Each front wheel station of the truck has a fork: a crown plate on top and two side plates that hold the axle. I need the side plate, 480 a year.

Datum is the axle's centre. The crown's underside is 185.5 above it; the crown is 160 long in the rolling direction over the side plates, 224 at its round middle, and 330 across, with its corners cut to a radius of 170 about the steering axis. The wheels and their spacers take up 145 to each side of the middle, so the plate starts there and should end flush with the crown.

The fixed axle is 50 in diameter. On one side of the fork a cap covers its end with four M8 screws on a circle of 100. The tyres have a radius of 171.5, and nothing should come near the floor.

At the point of tipping, a station carries 63 kN, half on each plate. Reckon also with 6 kN sideways, shared by the two.

Flush with the crown means 20 mm of thickness, and S355 plate of that size is quickly laser-cut. The axle presses on its bore with 31.5 kN over 50 x 20 mm, about 32 MPa.

The side force bends the plate where it meets the crown: 3 kN at 185.5 mm over a section of 160 x 20 is about 52 MPa. The joint itself is smaller, since the crown's cut corners cover only about 2,690 of the plate's 3,200 mm2. Welded through its whole thickness, it sees about 74 MPa, far below the 345 at which S355 of this thickness yields. So the plate keeps the full 160 width for the first 40 mm and then tapers to 120 at the foot. The foot has 58 mm radii and ends 66 below the axle, which leaves 41 mm of steel under the bore and 105 mm to the floor.

The four M8 holes stand at 45 degrees on the 100 circle. I tap them in every plate, although only one of each pair carries a cap, so that a single part serves all places. The axle bores are finished in line after welding, since the axle must pass through both plates.

CAD program (CadQuery, mm):

```python
"""Fork cheek, drawn flat about the axle's centre: y points up to the crown, and the thickness runs from z = 0."""

import cadquery as cq

FRONT_TYRE = 343
CHEEK_T = 20
CROWN_Z = 357
CROWN_WIDE = 160
AXLE_D = 50
CAP_SCREWS = 100

high = CROWN_Z - FRONT_TYRE / 2
right = [(CROWN_WIDE / 2, high), (CROWN_WIDE / 2, high - 40), (60, -66)]
left = [(-x, y) for x, y in reversed(right)]

cheek = (
    cq.Workplane("XY")
    .polyline(right + left)
    .close()
    .extrude(CHEEK_T)
    .edges("|Z")
    .edges("<Y")
    .fillet(58)
    .faces(">Z")
    .workplane(origin=(0, 0, 0))
    .hole(AXLE_D)
    .polarArray(CAP_SCREWS / 2, 45, 360, 4)
    .hole(8)
)

result = cheek
```
